A servo's last compound gear needs its large wheel. Heights are from the shoulder of the steel pinion that carries it.

- The pinion's knurled spigot, 4.01 mm across, rises 1.85 mm from the shoulder.
- A fixed bush sits on the axis at 1.95 mm.
- The driving pinion is 6.6 mm away: 12 teeth, module 0.3, 25° pressure angle, profile shift +0.35, with teeth from −0.45 to 1.80 mm.
- On the other side a 6.5 mm output shaft turns 8.4 mm from the axis, and the wheel must clear it.
- The driving teeth push with 25 N at stall, which gives about 105 mN·m here; constant reversals, 0.02 mm of backlash.
- Greased, closed case, low mass.
- Yearly need: 10,000.

With 44 teeth shared over 6.6 mm, the wheel gets 32. Shifted by −0.35 to suit the pinion, it measures 9.99 mm over the tips and passes the output shaft with 8.4 − 3.25 − 5.0 = 0.15 mm to spare. A larger wheel is not possible here, so strength has to come from width and tooth shape.

The wheel fills the height beside the spigot, 1.8 mm. At 25 N the roots see about 25 / (1.8 × 0.3 × 0.4) = 116 MPa. That rules out acetal and is comfortable for 7075-T6. The wheel is turned, reamed and hobbed, then hard anodised against wear, with the teeth cut thinner by the coating's 0.025 mm. The bore is plugged meanwhile: coated, it would close by the same 0.025 mm, and the spigot's interference would rise from 0.01 to 0.035 mm, enough to overstrain the wheel.

It is a plain disc without a hub. The 4.0 mm bore has a lead-in at both ends, so it can be pressed on either way up.

CAD program (CadQuery, mm):

```python
"""Third wheel."""

import cadquery as cq
from math import acos, cos, pi, radians, sin, tan

LEAD_IN = 0.3


class Gear:
    def __init__(
        self,
        module,
        teeth,
        shift,
        topping=0.0,  # taken off the tip diameter, to leave a land on small pinions
        backlash=0.01,  # taken off each tooth's thickness
        angle=20,
    ):
        self.module = module
        self.teeth = teeth
        self.shift = shift
        self.topping = topping
        self.backlash = backlash
        self.angle = angle

    @property
    def pitch_d(self):
        return self.module * self.teeth

    @property
    def tip_d(self):
        return self.module * (self.teeth + 2 + 2 * self.shift) - self.topping

    @property
    def root_d(self):
        return self.module * (self.teeth - 2.5 + 2 * self.shift)


def mesh(module, pinion, wheel, shift, topping=0.0, angle=20, coat=0.0, backlash=0.02):
    """A pair that runs with this backlash once the wheel's teeth have grown by coat."""
    small = Gear(module, pinion, shift, topping, angle=angle)
    return small, Gear(module, wheel, -shift, backlash=backlash - small.backlash + coat, angle=angle)


ANODISED = 0.025  # what hard anodising adds to an aluminium tooth's thickness
PINION_2, WHEEL_3 = mesh(0.3, 12, 32, 0.35, topping=0.04, angle=25, coat=ANODISED)
FLARE = 30
WHEEL_3_W = 1.8
WHEEL_3_BORE = 4.0


def polar(radius, angle):
    return radius * cos(angle), radius * sin(angle)


def tooth_outline(gear):
    """Involute teeth with rounded roots, the first on +X."""
    base = gear.pitch_d / 2 * cos(radians(gear.angle))
    root, tip = gear.root_d / 2, gear.tip_d / 2
    foot = root + gear.module / 4
    thickness = gear.module * (pi / 2 + 2 * gear.shift * tan(radians(gear.angle))) - gear.backlash

    def involute(radius):
        return tan(acos(base / radius)) - acos(base / radius)

    def half(radius):
        return thickness / gear.pitch_d + involute(gear.pitch_d / 2) - involute(max(radius, base))

    start, step = max(foot, base), 2 * pi / gear.teeth
    middle = (start + tip) / 2
    outline = cq.Workplane("XY").moveTo(*polar(foot, -half(foot)))
    for k in range(gear.teeth):
        a = k * step
        if foot < base:
            outline = outline.lineTo(*polar(base, a - half(base)))
        outline = (
            outline.threePointArc(polar(middle, a - half(middle)), polar(tip, a - half(tip)))
            .threePointArc(polar(tip, a), polar(tip, a + half(tip)))
            .threePointArc(polar(middle, a + half(middle)), polar(start, a + half(start)))
        )
        if foot < base:
            outline = outline.lineTo(*polar(foot, a + half(foot)))
        outline = outline.threePointArc(polar(root, a + step / 2), polar(foot, a + step - half(foot)))
    return outline.close()


def turned(points):
    """A round piece, from the (radius, height) corners of its half section."""
    return cq.Workplane("XZ").polyline(points).close().revolve(360, (0, 0, 0), (0, 1, 0))


def mouth_d(d, lead_in=LEAD_IN, angle=FLARE):
    return d + 2 * lead_in * tan(radians(angle))


def bore(d, z0, z1):
    """The cutter for a through bore with a lead-in at both ends."""
    r, rim = d / 2, mouth_d(d) / 2
    return turned([(0, z0), (rim, z0), (r, z0 + LEAD_IN), (r, z1 - LEAD_IN), (rim, z1), (0, z1)])


wheel = tooth_outline(WHEEL_3).extrude(WHEEL_3_W).cut(bore(WHEEL_3_BORE, 0, WHEEL_3_W))

result = wheel
```
